Five air lines from the digits of a glove have to meet one supply hose near the wrist. This part joins them and hangs freely on its tubes.
- Datum: the part's middle, x across the wrist toward the little finger, y toward the hand.
- Four hand valves stand about 43 mm ahead, at x = -28, -12, 4 and 21. Their tubes arrive from the hand's side.
- The thumb's valve is at x = -65, y = 33, and its tube curves round to the left end.
- The hose leaves to the right.
- Digit tubes: soft PVC, 4 mm bore, 6 mm outside. Hose: 4 mm bore, 7 mm outside.
- All are pushed on by hand, without clips.
- It passes 2.5 l/min with no noticeable loss and bears 1 bar.
- A tug on the hose can reach 30 N.
- 20,000 are needed each year.

The tubes' directions set the layout: a straight bar with one port at each end and four branches along one side. I take PP, which is light, cheap to mould and unharmed by the plasticiser in soft PVC.

The branches stand 10 mm apart. A 6 mm tube swells to about 7 mm over its barb, so 3 mm remains between neighbours for pushing them on. All six barbs are 10 mm long and 5 mm over the crest, 1 mm more than the tube's bore, and grip without clips; the 30 N tug is to be tested.

The bar is 6 mm in diameter and 43 mm long between shoulders, with collars at both ends and in the middle. Its main bore is 2.7 mm. At 2.5 l/min the air moves at about 7 m/s there, and the loss is negligible. The branch bores are 2.2 mm. Every bore is straight: two pins meet in the main one, and a comb of four pins forms the branches in one stroke.

The part in CadQuery (millimetres):

```python
"""Manifold."""

import cadquery as cq

LONG_BARB = (4, 10)
BARB_STEM, BARB_CREST = 0.4, 1  # over the tube's bore
BRANCH_PITCH, BRANCHES, BRANCH_ROOT = 10, 4, 5.5
MANIFOLD_L, MANIFOLD_R = 43, 3
COLLAR_R, COLLAR_L = 3.6, 1.6
MAIN_BORE, BRANCH_BORE = 2.7, 2.2


def turned(profile):
    """A solid about z from its half section (r, z)."""
    return cq.Workplane("XZ").polyline(profile).close().revolve(360, (0, 0, 0), (0, 1, 0))


def barb_profile(size):
    """(r, z) from the shoulder to the tip."""
    bore, long = size
    stem, crest = (bore + BARB_STEM) / 2, (bore + BARB_CREST) / 2
    return [(stem, 0), (stem, 0.55 * long), (crest, 0.55 * long + 0.3), (bore / 2, long)]


def barb(size, root=1):
    """A hose barb along z; its stem starts root behind the shoulder."""
    profile = barb_profile(size)
    return turned([(0, -root), (profile[0][0], -root), *profile[1:], (0, size[1])])


manifold = cq.Workplane("YZ").circle(MANIFOLD_R).extrude(MANIFOLD_L / 2, both=True)

collar = cq.Workplane("YZ").circle(COLLAR_R).extrude(COLLAR_L / 2, both=True)
for k in (-1, 0, 1):
    manifold = manifold.union(collar.translate((k * (MANIFOLD_L - COLLAR_L) / 2, 0, 0)))

end_barb = barb(LONG_BARB).translate((0, 0, MANIFOLD_L / 2))
for side in (-1, 1):  # thumb, hose
    manifold = manifold.union(end_barb.rotate((0, 0, 0), (0, 1, 0), 90 * side))

branch = barb(LONG_BARB, BRANCH_ROOT).rotate((0, 0, 0), (1, 0, 0), -90)
for k in range(BRANCHES):
    manifold = manifold.union(branch.translate(((k - (BRANCHES - 1) / 2) * BRANCH_PITCH, BRANCH_ROOT, 0)))

branch_bores = (
    cq.Workplane("XZ")
    .rarray(BRANCH_PITCH, 1, BRANCHES, 1)
    .circle(BRANCH_BORE / 2)
    .extrude(-(BRANCH_ROOT + LONG_BARB[1]))
)
main_bore = cq.Workplane("YZ").circle(MAIN_BORE / 2).extrude(MANIFOLD_L / 2 + LONG_BARB[1], both=True)

result = manifold.cut(branch_bores).cut(main_bore)
```
